Needed: the moving member of a one-way vacuum valve, which shuts on a flat seat and is guided downstream. Heights are from the seat, toward the outlet.

- Seat: flat from 25.2 to 40.6 mm across.
- Seal: stock O-ring, 25.07 × 2.62 mm, carried on this part. Rushing gas must not pull it out, slams must not crush it, and users must be able to replace it.
- Chamber: 42 mm bore; at least 490 mm² free round the part.
- Bush: 6 H8 bore from 12 to 33.5 mm, with a 0.4 mm chamfer where the stem enters. Its 10 mm end face stops the stroke at 7 mm.
- Spring: 10.4 mm inside, 36 mm free, 0.17 N/mm, fixed end at 22 mm; 3 N when shut.
- At assembly the stem enters the bush before the spring is touched.
- Loads: 61 N shut; 1.1 kN at the stroke stop (estimate).
- Dry, −20 to 150 °C, any position.
- 1,000 a year.

For 3 N the spring must be 18.5 mm long, which puts its seat on the head at 3.5 mm. A 10 mm pilot centres the coils and rises to 5 mm, so it meets the bush after exactly 7 mm. The stem is 31 mm long and enters the bush 6.5 mm before the free spring is reached. At 5.88 mm it has 0.12 mm of play for heat.

The head is 33 mm across, leaving 530 mm² in the chamber. Its face carries a dovetail groove 2.08 mm deep: the metal lands at 21% squeeze, and the lips close to 2.43 mm over the 2.62 mm cord. A slot 1.5 mm deep through both lips vents the groove and admits a pick, yet stays 0.58 mm above the sealing floor.

I turn it from 304 stainless steel, stem and head together, and cut the face and groove floor from one zero. The price of the compact head is a 0.8 mm wall outside the groove, near its floor.

The part in build123d (millimetres):

```python
"""Poppet. Head, spring pilot and stem; the head's face, at z = 0, lands on the seat and limits the squeeze."""

from math import radians, tan
from build123d import *

CHAMFER = 0.6
EDGE = 0.25
SEAT_RING_D, SEAT_CORD = 25.07, 2.62
GROOVE_D = SEAT_RING_D + SEAT_CORD
GROOVE_W, GROOVE_H, GROOVE_ANGLE, GROOVE_R = 2.16, 2.08, 66, 0.3
FLOOR_W = GROOVE_W + 2 * GROOVE_H / tan(radians(GROOVE_ANGLE))
VENT_W, VENT_H = 2, 1.5  # a slot through both lips, short of the floor on which the ring seals
HEAD_D, HEAD_T = 33, 3.5
PILOT_D, PILOT_H = 10, 1.5
BUSH_BORE = 6
STEM_D = BUSH_BORE - 0.12
STEM_L = 31  # enters the bush 6.5 before the spring is touched
PILOT_TOP = HEAD_T + PILOT_H
STEM_TOP = PILOT_TOP + STEM_L


def rim(piece, d, z):
    """The circular edge of diameter d at height z."""
    circles = piece.edges().filter_by(GeomType.CIRCLE)
    return [e for e in circles if abs(2 * e.radius - d) < 0.01 and abs(e.arc_center.Z - z) < 0.01]


def half_section(*corners):
    """Corners given as (diameter, height), as points of a sketch to revolve."""
    return [(d / 2, z) for d, z in corners]


def dovetail():
    """The section of the seat ring's groove; x is the radius and y the depth."""
    with BuildSketch() as groove:
        with Locations((GROOVE_D / 2, GROOVE_H / 2)):
            Trapezoid(FLOOR_W, GROOVE_H, GROOVE_ANGLE, rotation=180)
        with Locations((GROOVE_D / 2, 0)):
            Rectangle(FLOOR_W, EDGE, align=(Align.CENTER, Align.MAX))
        fillet(groove.vertices().group_by(Axis.Y)[-1], GROOVE_R)
        fillet(groove.vertices().sort_by_distance((GROOVE_D / 2, 0))[:2], EDGE)
    return groove.face()


groove = dovetail()
with BuildPart() as poppet:
    with BuildSketch(Plane.XZ):
        Polygon(half_section((0, 0), (HEAD_D, 0), (HEAD_D, HEAD_T), (PILOT_D, HEAD_T), (PILOT_D, PILOT_TOP),
                             (STEM_D, PILOT_TOP), (STEM_D, STEM_TOP), (0, STEM_TOP)), align=None)
        add(groove, mode=Mode.SUBTRACT)
    revolve(axis=Axis.Z)
    chamfer(rim(poppet, STEM_D, STEM_TOP), CHAMFER)
    chamfer(rim(poppet, HEAD_D, 0) + rim(poppet, HEAD_D, HEAD_T) + rim(poppet, PILOT_D, PILOT_TOP), EDGE)
    fillet(rim(poppet, STEM_D, PILOT_TOP), EDGE)
    with BuildSketch():  # vents both corners of the groove, and takes a pick to lift the ring out
        SlotCenterPoint((GROOVE_D / 2, 0), (HEAD_D / 2, 0), VENT_W)
    extrude(amount=VENT_H, mode=Mode.SUBTRACT)

result = poppet.part
```
